- Holds the left side of a lift's guide block above a low side wall.
- Datum: x from mid-vehicle, z from the ground.
- Side wall: the gusset lies on its inner face. The wall has holes for M8 countersunk screws, put in from outside, at x −102, −40 and 24, z 48 and 72. Its top edge is at z 86.
- Guide block: its face is parallel to the wall and 12 mm further in; it spans x −120 to 45, z 114 to 165. M8 taps at z 139.2, x −109, −82, −42 and −14.
- Links sweep past 7.5 mm outside the wall's inner face, above its top edge.
- A 4 mm camera cable crosses from the block's side at (−52, 91).
- The floor plate's top is at z 32.9.
- Load: 3.7 kN fore and aft from the block.
- One per vehicle, 600 a year.

The gap between wall and block sets the thickness, so 12.7 mm plate is faced on both sides to 12 mm. Aluminium 6061 is enough. Beside the window's upper part the plate is only 120 − 64 = 56 mm wide, and 3.7 kN shears it at about 6 MPa. The strips beside the window bend as well: if the rear one, 36 mm wide, took the whole load over half the window's height, that would be 3700 × 17 / (12 × 36² / 6) = 24 MPa, a tenth of the yield of 6061-T6.

Six M8 threads in the plate itself take the wall's screws, so no nuts are needed inside the lift. The four screws into the block are countersunk on the outer side, because links pass only 7.5 mm away.

A 64 × 34 mm window with 12 mm corners lets the camera cable through. The plate runs from z 36 to 160. Its upper part ends at x = 0, just ahead of the last block screw; the lower part goes on to x = 41 for the front wall screws.

The model, in CadQuery:

```python
"""Gusset left, drawn lying flat: x is the brief's x, forward, and y is the height above the ground (the brief's z). The face that lies on the wall is on z = 0, and the plate's thickness goes toward +z, into the lift."""

import cadquery as cq

T_LINK = 12  # links and gussets are faced to this from 12.7 plate
CLEAR = {3: 3.4, 4: 4.5, 5: 5.5, 6: 6.6, 8: 9}
SINK = 2.24  # ISO 10642 head, in diameters
LIFT_Z = 190
GUIDE_ENDS = (-120, 45)
GUIDE_H = 50.8
YOKE_BAR = (82.55, 25.4)
GUIDE_TOP = LIFT_Z - YOKE_BAR[1]
GUIDE_Z = GUIDE_TOP - GUIDE_H / 2
GUIDE_SCREW_X = (-109, -82, -42, -14)
GUSSET_Z, GUSSET_FRONT, GUSSET_STEP = (36, 160), 41, (0, 108)  # the step: the upper part ends at this x, and the lower part's top is at this height
GUSSET_WINDOW, GUSSET_WINDOW_AT, GUSSET_SCREWS = (64, 34, 12), (-52, 101), [(x, z) for x in (-102, -40, 24) for z in (48, 72)]

(low, top), back, (step_x, step_z) = GUSSET_Z, GUIDE_ENDS[0], GUSSET_STEP
length, height, radius = GUSSET_WINDOW

window = (
    cq.Workplane("XY")
    .center(*GUSSET_WINDOW_AT)
    .rect(length, height)
    .extrude(T_LINK)
    .edges("|Z")
    .fillet(radius)
)

plate = (
    cq.Workplane("XY")
    .polyline([
        (back, low),
        (GUSSET_FRONT, low),
        (GUSSET_FRONT, step_z),
        (step_x, step_z),
        (step_x, top),
        (back, top),
    ])
    .close()
    .extrude(T_LINK)
    .edges("|Z")
    .fillet(5)
    .cut(window)
)

# The holes are drilled from the wall face; on the YX plane a point is (height, x).
wall = cq.Workplane("YX")
plate = (
    plate.copyWorkplane(wall)
    .pushPoints([(z, x) for x, z in GUSSET_SCREWS])
    .hole(8)
    .copyWorkplane(wall)
    .pushPoints([(GUIDE_Z, x) for x in GUIDE_SCREW_X])
    .cskHole(CLEAR[8], SINK * 8, 90)
)

result = plate
```
